A vacuum pump's body is short, but its oil box and motor hang far out on both sides. This part gives it feet. Positions are x/y in mm from the middle of the body's front edge, with y towards the motor.

- Pump body, on top: a flat underside, x ±71 and y 0 to 100, with M6 threads at ±50/33 and ±50/84.5.
- Oil box: reaches forward to y -165, its underside level with the body's.
- Motor: reaches back to y 316, and stays at least 1 mm above the body's underside.
- Plate and mat, underneath: 7 mm thick together. M8 x 25 screws come up through them at ±60/-17 and ±60/177; their nuts are fitted from the sides.
- No screw head may touch the mat.
- Load: pump and exhaust filter, up to 40 kg.
- Room at 12 to 40 °C, with drips of oil.
- 4,000 a year, with tools paid back in two years. The deburring drum takes 400 mm.

The body's screws stand on 100 x 51.5 mm, and the feet on 120 x 194 mm. A ribbed tray, open below, joins the two with little metal. At 4,000 a year I die-cast it in A380.

It measures 146 x 220 mm and is 19 mm high. An M8 x 25 screw rises 25 - 7 = 18 mm above the mat, so its end lies 1 mm below the oil box, or 0.7 mm if the box sits 0.3 mm low.

The roof is 4 mm thick, and 3 mm under the oil box. Outer walls of 4 mm and ribs of 3 mm at their lower edges stiffen it. The pockets between them are 15 mm deep and hide the heads of the M6 screws, well clear of the mat.

At each corner the casting drops to a foot 7 mm thick, open to the outside, so that a nut gets in from the side. So does the spanner: a 13 mm open one is about 28 mm across its jaws and needs 14 mm beside the screw, and the wall toward the body leaves 15 mm. A wall only 10 mm from the screw would be 4 mm in its way.

Pockets, corners and holes all have draft along the vertical, so two die halves make the shape without slides. The top is then milled flat for the body, and 1 mm lower from the front edge to y 2. Without that step it would also touch the oil box, which can sit 0.3 mm low in its 6.6 mm screw holes and keep the body off its seat. With it, at least 0.7 mm stays free under the box. The piece fits the drum, and is powder-coated after it.

CAD program (build123d, mm):

```python
"""Base."""

from build123d import *

CLEAR = {3: 3.4, 4: 4.5, 5: 5.5, 6: 6.6, 8: 9, 12: 13.5}
BASE_W, BASE_FRONT, BASE_REAR, BASE_H, BASE_WALL, FOOT_H = 146, -30, 190, 19, 4, 7
FEET = [(x, y) for x in (-60, 60) for y in (-17, 177)]
BASE_BOLTS = [(x, y) for x in (-50, 50) for y in (33, 84.5)]
CUT = Mode.SUBTRACT


def level(z):
    return Plane.XY.offset(z)


def span(x0, y0, x1, y1, r=0):
    """Corners (x, y, radius) of a rectangle."""
    (x0, x1), (y0, y1) = sorted((x0, x1)), sorted((y0, y1))
    return [(x0, y0, r), (x1, y0, r), (x1, y1, r), (x0, y1, r)]


def rect(w, h, r=0, at=(0, 0)):
    return span(at[0] - w / 2, at[1] - h / 2, at[0] + w / 2, at[1] + h / 2, r)


def outline(corners):
    with BuildSketch(mode=Mode.PRIVATE) as sketch:
        Polygon(*[c[:2] for c in corners], align=None)
        for x, y, r in corners:
            if r:
                fillet(sketch.vertices().sort_by_distance((x, y, 0))[0], r)
    return sketch.face()


def prism(plane, corners, height, taper=0, mode=Mode.ADD, blend=0):
    """An outline, extruded; it narrows away from the plane by the taper, and blend rounds its top."""
    with BuildPart(mode=Mode.PRIVATE) as body:
        extrude(outline(corners), height, dir=(0, 0, 1))
        if taper:
            draft(body.faces() - body.faces().filter_by(Plane.XY), Plane.XY, taper if height > 0 else -taper)
        if blend:
            fillet(body.edges().group_by(Axis.Z)[-1], blend)
    add(plane * body.part, mode=mode)


def bosses(plane, places, d, height, taper=0, mode=Mode.ADD):
    for place in places:
        extrude(plane * Pos(place) * Face(Wire.make_circle(d / 2)), height, dir=plane.z_dir, taper=taper, mode=mode)


stock = 0

with BuildPart() as p:
    prism(Plane.XY, span(-BASE_W / 2, BASE_FRONT, BASE_W / 2, BASE_REAR, 5), BASE_H + stock, 2)
    prism(level(BASE_H - 1 + stock), span(-BASE_W / 2, BASE_FRONT, BASE_W / 2, 2), 2, mode=CUT)  # clear of the oil box
    for x, y in FEET:  # the wall toward the body leaves 15 beside the screw for a spanner
        prism(level(FOOT_H), rect(40, 45, 6, (x + (10 if x > 0 else -10), y + (7.5 if y > 0 else -7.5))), BASE_H, -3, CUT)
    ends = [span(-46, BASE_FRONT + 4, 46, 0, 3), span(-46, 160, 46, BASE_REAR - 4, 3)]
    cells = [span(s * 1.5, y0, s * 69, y1, 3) for s in (-1, 1) for y0, y1 in ((3, 51), (54, 106), (109, 157))]
    for pocket in ends + cells:  # ribbed underside
        prism(Plane.XY, pocket, BASE_H - BASE_WALL, 2.5, CUT, 1.5)
    bosses(Plane.XY, FEET, CLEAR[8] + 1, FOOT_H, 4, CUT)
    bosses(level(BASE_H - BASE_WALL), BASE_BOLTS, CLEAR[6], BASE_WALL + stock, -5, CUT)

result = p.part
```
